Background: a drone's main battery plug sits in a plastic holder beside two landing-gear legs, where it is pushed in and pulled out by hand at each battery change. The holder needs something to stand on between the legs.

Datum: midway between the legs, x along the skid, y up the legs.
- Two clamps offer flat faces in one plane, each 34 mm long in x and 6 mm in y, centred at x = ±66, y = 0. M3 threads are at x = ±52.5 and ±79.5.
- The holder's flat back covers x = 6 to 34 and y = -41.5 to 3.5. Its two M3 bolts pass at (12, -1.5) and (28, -1.5).
- The hand's force runs along x, on the plug's axis: at y = -24, 10.5 mm in front of the holder's back.
- Bolts need access from behind.
- Outdoors; 100 a year.

The clamps' faces lie in one plane and the holder's back is flat, so a flat laser-cut plate is enough and needs no bend. I use 2 mm 5052 sheet.

A strip 170 × 14 mm spans both clamps and covers their faces fully, with 5.3 mm of metal between each screw hole and the long edges. Four 3.4 mm holes take the clamp screws. The hand pulls parallel to this strip, the way it is stiff, but 10.5 mm in front of the plate, so the pull also bends it. A firm pull of 100 N gives 100 × 11.5 = 1150 Nmm about the middle of the sheet. Even if one end of the strip took all of that, its 14 × 2² / 6 = 9.3 mm³ would see 123 MPa, and 5052-H32 yields at about 190 MPa, so 2 mm is enough.

The holder's bolts are near its top, so its lower end would lever on them if it hung free. A tab 84 mm wide therefore runs down to y = -43, 1.5 mm past the holder, and backs it over its whole height. Two more 3.4 mm holes take its bolts; they lie clear of the clamps, so their nuts can be reached from behind. Corners are rounded to 3 mm because hands work here.

CAD program (CadQuery, mm):

```python
"""Plug plate."""

import cadquery as cq

SIDES = (1, -1)
M3_CLEAR = 3.4
SHEET = 2
LEG_Y = 66
CLAMP_PITCH = 27
CLAMP_LENGTH = 34
PLUG_CLAMP_S = 326
PLUG_S = 302
PLUG_Y = -20
HOLDER_SCREWS = [(PLUG_Y + side * 8, PLUG_S + 22.5) for side in SIDES]
PLUG_PLATE_SCREWS = [j * (LEG_Y + i * CLAMP_PITCH / 2) for i in SIDES for j in SIDES]


def make_plug_plate():
    """Its x runs forward along the skid, its y up the legs from the clamps."""
    return (
        cq.Workplane("XY")
        .rect(2 * LEG_Y + CLAMP_LENGTH + 4, 14)
        .extrude(SHEET)
        .union(cq.Workplane("XY").center(0, 7 - 50 / 2).rect(84, 50).extrude(SHEET))
        .edges("|Z")
        .fillet(3)
        .faces(">Z")
        .workplane(origin=(0, 0, 0))
        .pushPoints([(y, 0) for y in PLUG_PLATE_SCREWS] + [(-y, s - PLUG_CLAMP_S) for y, s in HOLDER_SCREWS])
        .hole(M3_CLEAR)
    )


result = make_plug_plate()
```
